This shell closes a micro servo's gear room, carries the servo on a model's frame and guides its output. Heights start at its lower edge, x at mid-length.

- Shell below: 23 x 12 mm, corners R1.3; lips 20.94 x 9.94 mm outside, 0.7 high.
- Frame: window 23.5 x 12.5 mm, upper face at 1.5, 2 mm screws 28 mm apart.
- Output, x = -5.5: wheels Ø10 (1.25 to 2.15) and Ø9.84 (4.45 to 7.95), a Ø5.6 shoulder up to 8.4, then a Ø4.84 journal up to 10.7. A 30° lug, neutral at -x, reaches radius 4.8 up to 8.35 and 3.8 up to 9.55; stop it at ±95°.
- Pin, x = 0.6: Ø1, top at 9.6. Gears: Ø10 up to 1.0, Ø9.5 up to 4.2, Ø3.9 up to 8.2.
- Four 1.2 mm screws at (±10, ±4.5) reach 3.9.

Stall gives 0.167 N·m and 40 N sideways. 500,000 a year.

The shell has to be bearing, end stop and mount at once, so I mould it in one piece of ABS, with 0.6° of draft and no slides. A Ø11.9 tower clears the output wheel by about 0.1 mm and leaves a wall of 0.9 mm. A lobe beside it covers the small pinion, and its cap holds the pin in a Ø1.01 socket, so the pin is not a cantilever.

The collar is bored Ø4.9, which gives the journal 0.06 mm of play. Under it I sink a track 220° long. The 30° lug can swing 95° each way in it before meeting an end, on about 2 mm².

The tabs are 2 mm thick. Stall torque puts only 0.167 / 0.028 = 6 N on each mounting screw. The room inside is relieved round each wheel, because straight walls 1.05 mm thick would touch the Ø10 tips. Four Ø0.95 pilots let the screws form their own threads.

The part in build123d (millimetres):

```python
"""Top case. Its origin lies at its lower edge; the height constants count from the servo's underside, 14.7 below that edge."""

import math
from build123d import *

LENGTH, WIDTH, CORNER_R = 23, 12, 1.3
WALL, THIN_WALL, DRAFT, ROOT_R = 1.05, 1, 0.6, 0.25  # thin: where the gears need the height
UPPER_SEAM = 14.7
SEAM_BEVEL = 0.1
DECK_TOP, TOWER_TOP, COLLAR_TOP, EDGE_R, BLEND_R = 20.5, 24.2, 25.4, 0.3, 0.2
TAB_SPAN, TAB_Z, TAB_T, TAB_R = 32, 16.2, 2, 0.8
TAB_HOLE, TAB_PITCH, TAB_SLOT = 2.2, 28, 1.5
TOWER_R, LOBE_R, COLLAR_R, CAP_R = 5.95, 3.05, 4.7, 1.3
RECESS_X, RECESS_L, RECESS_W, RECESS_DEEP = 7.5, 5.3, 10, 0.2
DIMPLE_D, DIMPLE_DEEP = 1.8, 0.25
LEAN = math.tan(math.radians(DRAFT))
OUTPUT_X, STACK_CENTRES = -5.5, 6.1
PIN_X = OUTPUT_X + STACK_CENTRES
STOP_SWING = 95
WHEEL_FACE = [0.8, 0.9, 1.8, 3.5]  # first, second, third and output wheel
BOSS_D, BOSS_H, WHEEL_GAP = 2.2, 0.2, 0.25  # thrust bosses at both ends of the gear pin, and the gap from wheel to wheel
WHEEL_Z = [UPPER_SEAM + BOSS_H + sum(WHEEL_FACE[:k]) + k * WHEEL_GAP for k in range(len(WHEEL_FACE))]
END_FLOAT = 0.1
LOW_ROOM_R, GEAR_ROOM_R, LOBE_ROOM_R = 5.15, 5.1, 2.2  # reliefs round the first two wheels, the last two and the last pinion
CEILING, TOWER_CEILING = DECK_TOP - RECESS_DEEP - WALL, TOWER_TOP - THIN_WALL
SPLINE_ROOT = 4.4
COLLAR_BORE = 4.9
THRUST_D = 5.6
LUG_ANGLE = 30
LUG_GAP = 0.15
STOP_ANGLE = 35
TRACK_R, TRACK_TOP = 3.9, COLLAR_TOP - THIN_WALL
PIN_D = 1
PIN_SOCKET = 1.01
SCREW_X = 10
SCREW_Y = 4.5
SCREW_PILOT = 0.95
SCREW_CLEAR = 1.35
POST_R = 1.7
SCREWS = [(sx * SCREW_X, sy * SCREW_Y) for sx in (-1, 1) for sy in (-1, 1)]
RIB_T = 0.9
UP, DOWN = (Align.CENTER, Align.CENTER, Align.MIN), (Align.CENTER, Align.CENTER, Align.MAX)


def level(z, base=0):
    """The plane at height z, in a piece whose origin lies at height base."""
    return Plane.XY.offset(z - base)


def polar(r, angle):
    return r * math.cos(angle), r * math.sin(angle)


def case_outline(grow=0.0):
    with BuildSketch(mode=Mode.PRIVATE) as outline:
        RectangleRounded(LENGTH + 2 * grow, WIDTH + 2 * grow, CORNER_R + grow)
    return outline.sketch


def room_outline(grow=0.0, post=POST_R):
    """Inside of a shell, between its four screw posts."""
    with BuildSketch(mode=Mode.PRIVATE) as room:
        Rectangle(LENGTH - 2 * WALL + 2 * grow, WIDTH - 2 * WALL + 2 * grow)
        with Locations(*SCREWS):
            Circle(post, mode=Mode.SUBTRACT)
    return room.sketch


def sector(inner, outer, start, end):
    a, m, b = (math.radians(t) for t in (start, (start + end) / 2, end))
    with BuildSketch(mode=Mode.PRIVATE) as ring:
        with BuildLine():
            ThreePointArc(polar(inner, a), polar(inner, m), polar(inner, b))
            Line(polar(inner, b), polar(outer, b))
            ThreePointArc(polar(outer, b), polar(outer, m), polar(outer, a))
            Line(polar(outer, a), polar(inner, a))
        make_face()
    return ring.sketch


at = lambda z: level(z, UPPER_SEAM)
with BuildPart() as case:
    with BuildSketch(at(TAB_Z)):
        RectangleRounded(TAB_SPAN, WIDTH, TAB_R)
    extrude(amount=TAB_T, taper=DRAFT)
    fillet(case.edges().group_by(Axis.Z)[-1], EDGE_R / 2)
    extrude(at(TAB_Z) * case_outline(), amount=DECK_TOP - TAB_Z, taper=DRAFT)
    fillet(case.edges().group_by(Axis.Z)[-1], EDGE_R)
    extrude(at(UPPER_SEAM) * case_outline(), amount=TAB_Z - UPPER_SEAM)
    chamfer(case.edges().group_by(Axis.Z)[0], SEAM_BEVEL)

    # Tower over the output wheel, and the lobe over the last pinion.
    with BuildSketch(at(DECK_TOP - EDGE_R)) as tower:
        with Locations((OUTPUT_X, 0)):
            Circle(TOWER_R)
        with Locations((PIN_X, 0)):
            Circle(LOBE_R)
        fillet([v for v in tower.vertices() if abs(v.Y) > 1], EDGE_R)
    extrude(amount=TOWER_TOP - DECK_TOP + EDGE_R, taper=DRAFT)
    fillet(case.edges().group_by(Axis.Z)[-1], EDGE_R)

    # Collar, the output's bearing, with a low web to the cap over the gear pin.
    with Locations((OUTPUT_X, 0, TOWER_TOP - UPPER_SEAM)):
        Cylinder(COLLAR_R, COLLAR_TOP - TOWER_TOP, align=UP)
    with Locations((PIN_X, 0, TOWER_TOP - UPPER_SEAM)):
        Cylinder(CAP_R, COLLAR_TOP - TOWER_TOP, align=UP)
    fillet(case.edges().group_by(Axis.Z)[-1], EDGE_R * 2 / 3)
    with BuildSketch(at(TOWER_TOP)):
        with Locations((PIN_X - CAP_R, 0)):
            Rectangle(2 * CAP_R, 1.8 * CAP_R)
    extrude(amount=(COLLAR_TOP - TOWER_TOP) / 2)

    # Blends at the feet of collar and cap, and of tower and lobe.
    shelf = case.faces().filter_by(Plane.XY).sort_by_distance((OUTPUT_X - COLLAR_R - EDGE_R, 0, TOWER_TOP - UPPER_SEAM))[0]
    fillet(shelf.inner_wires()[0].edges(), BLEND_R)
    arcs = case.edges().filter_by(GeomType.CIRCLE).filter_by_position(Axis.Z, DECK_TOP - UPPER_SEAM - 0.01, DECK_TOP - UPPER_SEAM + 0.01)
    fillet(arcs.filter_by_position(Axis.Y, WALL - WIDTH / 2, WIDTH / 2 - WALL), BLEND_R)

    # Recess in the deck, with its dimple.
    with BuildSketch(at(DECK_TOP)):
        with Locations((RECESS_X, 0)):
            RectangleRounded(RECESS_L + RECESS_DEEP, RECESS_W + RECESS_DEEP, 0.6)
    extrude(amount=-RECESS_DEEP, taper=45, mode=Mode.SUBTRACT)
    with Locations((RECESS_X, 0, DECK_TOP - RECESS_DEEP - UPPER_SEAM)):
        Cone(DIMPLE_D / 2 - DIMPLE_DEEP, DIMPLE_D / 2, DIMPLE_DEEP, align=DOWN, mode=Mode.SUBTRACT)

    # Slotted mounting holes.
    with BuildSketch(at(TAB_Z)):
        with GridLocations(TAB_PITCH, 0, 2, 1):
            Circle(TAB_HOLE / 2)
        with GridLocations(TAB_SPAN, 0, 2, 1):
            Rectangle(TAB_SPAN - TAB_PITCH, TAB_SLOT)
    extrude(amount=TAB_T, mode=Mode.SUBTRACT)

    # Gear room, relieved at the tips of the wheels
    extrude(at(UPPER_SEAM) * room_outline(post=SCREW_PILOT / 2 + RIB_T), amount=CEILING - UPPER_SEAM, taper=DRAFT, mode=Mode.SUBTRACT)
    low = [(PIN_X, LOW_ROOM_R, WHEEL_Z[1]), (OUTPUT_X, LOW_ROOM_R, WHEEL_Z[2])]
    for x, r, top in (*low, (PIN_X, GEAR_ROOM_R, CEILING), (OUTPUT_X, GEAR_ROOM_R, TOWER_CEILING), (PIN_X, LOBE_ROOM_R, TOWER_CEILING)):
        with Locations((x, 0)):
            Cone(r, r - (top - UPPER_SEAM) * LEAN, top - UPPER_SEAM, align=UP, mode=Mode.SUBTRACT)
    fillet(case.faces().filter_by(Plane.XY).sort_by_distance((OUTPUT_X, 0, TOWER_CEILING - UPPER_SEAM))[0].edges(), ROOT_R)

    with Locations((RECESS_X, 0, CEILING - UPPER_SEAM)):  # keeps the wall even under the dimple
        Cone(DIMPLE_D / 2, DIMPLE_D / 2 + 2 * DIMPLE_DEEP, DIMPLE_DEEP, align=DOWN)

    # Track of the output gear's lug, with a stop at each end, and the boss over the third gear
    reach = 180 - STOP_SWING - LUG_ANGLE / 2
    for start in (reach - STOP_ANGLE, -reach):
        stop = sector(THRUST_D / 2 + END_FLOAT, GEAR_ROOM_R + 0.1, start, start + STOP_ANGLE)
        extrude(at(TOWER_CEILING) * Pos(OUTPUT_X, 0) * stop, amount=TOWER_CEILING - WHEEL_Z[3] - WHEEL_FACE[3] - LUG_GAP, dir=(0, 0, -1))
    track = sector(SPLINE_ROOT / 2, TRACK_R, reach, 360 - reach)
    extrude(at(TOWER_CEILING) * Pos(OUTPUT_X, 0) * track, amount=TRACK_TOP - TOWER_CEILING, dir=(0, 0, 1), mode=Mode.SUBTRACT)
    with Locations((PIN_X, 0, TOWER_CEILING - UPPER_SEAM)):
        Cylinder(BOSS_D / 2, BOSS_H, align=DOWN)

    # Output bearing, socket of the gear pin and screw pilots, each with a lead-in from below.
    with Locations(Plane((OUTPUT_X, 0, TOWER_CEILING - UPPER_SEAM), z_dir=(0, 0, -1))):
        CounterSinkHole(COLLAR_BORE / 2, COLLAR_BORE / 2 + 0.1, COLLAR_TOP - TOWER_CEILING, 90)
    with Locations(Plane((PIN_X, 0, TOWER_CEILING - BOSS_H - UPPER_SEAM), z_dir=(0, 0, -1))):
        CounterSinkHole(PIN_SOCKET / 2, PIN_D / 2 + 0.15, COLLAR_TOP - THIN_WALL - TOWER_CEILING + BOSS_H, 60)
    with Locations(*(Plane((x, y, 0), z_dir=(0, 0, -1)) for x, y in SCREWS)):
        CounterSinkHole(SCREW_PILOT / 2, SCREW_CLEAR / 2, CEILING - UPPER_SEAM, 60)

result = case.part
```
